Behind each air outlet of a transformer case hangs a baffle. It carries half of a vent screen and shields most of the screen's middle slots from drops driven straight in. A case has two, front and rear, so we need 6,000 a year.

Datum: the middle of the lid's underside, x along the outlet, y toward it, z down.

- **Lid:** flat underside at z 0; the baffle comes off with it.
- **Screen:** top face at z 95. It weighs 1.4 kg, so each baffle holds 0.7 kg. A plain strip from y 117 to 139 is free for the joint; slots lie on both sides of it.
- **Outlet lip:** inner face y 177.5, top edge z 79.5.
- **Side walls:** inner faces x ±297. Air from the screen's middle must still get round to the outlet.

The air is warm, and drips are occasional.

One bent sheet can both hang the screen and shield its middle. The baffle is a Z of 1.5 mm DC01, punched, bent and spot welded to lid and screen, then powder coated with them.

- **Height:** 95, the distance from lid to screen.
- **Flanges:** 25 wide. The lower one turns toward the outlet and lies flat on the screen's plain strip. The upper one turns the other way, so the lower one does not cover it and a welding electrode reaches it from below.
- **Width:** 396, which leaves 297 - 198 = 99 at each end. Air from the middle slots leaves through these two passages, 2 × 99 × 95 = 0.019 m² a baffle. A baffle from wall to wall would shut that air in.
- **Strength:** the load is only 0.7 × 9.81 = 7 N.
- **Holes:** two of 8 in the upper flange, 340 apart, set the baffle in the welding jig.

The part in OpenSCAD (millimetres):

```openscad
// Baffle. Here z points up and y away from the outlet. The origin lies on the lid's underside,
// 115 from its middle toward the outlet, in the plane of the upright wall's outlet side.

$fn = 96;
eps = 0.01;

sheet = 1.5;
sheet_r = 1.5;
screw_hole = 8;
baffle_w = 396;
baffle_h = 95;
baffle_flange = 25;
baffle_jig_x = 170;
baffle_jig_y = 15;

// The points of an arc about c, from angle a to angle b.
function arc(c, r, a, b, n = $fn / 4) =
    [for (i = [0:n]) c + r * [cos(a + (b - a) * i / n), sin(a + (b - a) * i / n)]];

// The section of the bent sheet: a flange toward the outlet at the bottom, a flange away from it at the top.
module section() {
    outer_r = sheet_r + sheet;
    bottom = [sheet - outer_r, outer_r - baffle_h];
    top = [outer_r, -outer_r];
    polygon(concat(
        [[sheet - baffle_flange, -baffle_h]],
        arc(bottom, outer_r, -90, 0),
        arc(top, sheet_r, 180, 90),
        [[baffle_flange, -sheet], [baffle_flange, 0]],
        arc(top, outer_r, 90, 180),
        arc(bottom, sheet_r, 0, -90),
        [[sheet - baffle_flange, sheet - baffle_h]]
    ));
}

module baffle() {
    difference() {
        rotate([90, 0, 90])
            linear_extrude(baffle_w, center = true)
                section();
        for (s = [-1, 1])
            translate([s * baffle_jig_x, baffle_jig_y, -sheet - eps])
                cylinder(d = screw_hole, h = sheet + 2 * eps);
    }
}

baffle();
```
